This is the floor of a stirred resin tank that is emptied through its lowest point and cleaned by hand.

- It is welded to the lower edge of a cylindrical stainless shell, 204 mm outside with a 2 mm wall.
- At its centre an outlet boss is welded on from below. The boss has a 33.8 mm spigot and a flat 42 mm shoulder.
- From the shell's edge down to the boss's shoulder there is room for 40 mm.
- Filled resin must run to the outlet and leave no pockets.
- Pressure: full vacuum, and 0.2 MPa inside.
- The contents include silicones and epoxies; solvents are used for wiping.
- Needed: 200 a year.

A flat disc would be simplest, but at 0.2 MPa a clamped 2 mm disc of 100 mm radius sees 0.75·0.2·100²/2² = 375 MPa, well past the yield of 304. It wouldn't drain either. A shallow cone of 10.6° solves both: its membrane stress at the rim is about 54 MPa, and resin runs inward. Bending in the knuckle comes on top, so the finished tank needs a proof test.

The knuckle has an 8 mm inside radius that a cloth can reach. Above it a short straight skirt meets the shell edge to edge, which keeps the weld out of the bend. The middle is flat for 50 mm, with a 34 mm hole, so the boss's shoulder seats squarely with room for its weld. Depth inside is 30 mm.

Spinning a round blank over one former suits 200 a year.

The part in CadQuery (millimetres):

```python
"""Tank B bottom."""

import math
import cadquery as cq

SHELL_D = {"B": 204, "A": 133}
SHELL_T = 2
DISH_H, DISH_SKIRT, DISH_R, DISH_FLAT = 30, 12, 8, 50
BOSS_SPIGOT = 34


def turned(profile, radii=()):
    """Revolves (radius, height) points; radii: (point number, fillet radius)."""
    section = cq.Sketch().polygon([*profile, profile[0]])
    for k, r in radii:
        corner = cq.selectors.NearestToPointSelector((*profile[k], 0))
        section = section.reset().vertices(corner).fillet(r)
    return cq.Workplane("XZ").placeSketch(section.reset()).revolve(360, (0, 0, 0), (0, 1, 0))


def dish_line(tank):
    """The inside of the spun bottom, from the outlet to the seam."""
    r = SHELL_D[tank] / 2 - SHELL_T
    return [(BOSS_SPIGOT / 2, 0), (DISH_FLAT / 2, 0), (r, DISH_H - DISH_SKIRT - DISH_R / 2), (r, DISH_H)]


tank = "B"

hole, flat, knuckle, seam = dish_line(tank)
cone = math.atan2(knuckle[1], knuckle[0] - flat[0])
outside = [(seam[0] + SHELL_T, DISH_H), (knuckle[0] + SHELL_T, knuckle[1] - SHELL_T * math.tan(math.pi / 4 - cone / 2)),
           (flat[0] + SHELL_T * math.tan(cone / 2), -SHELL_T), (hole[0], -SHELL_T)]

result = turned([hole, flat, knuckle, seam, *outside], radii=[(2, DISH_R), (5, DISH_R + SHELL_T)])
```
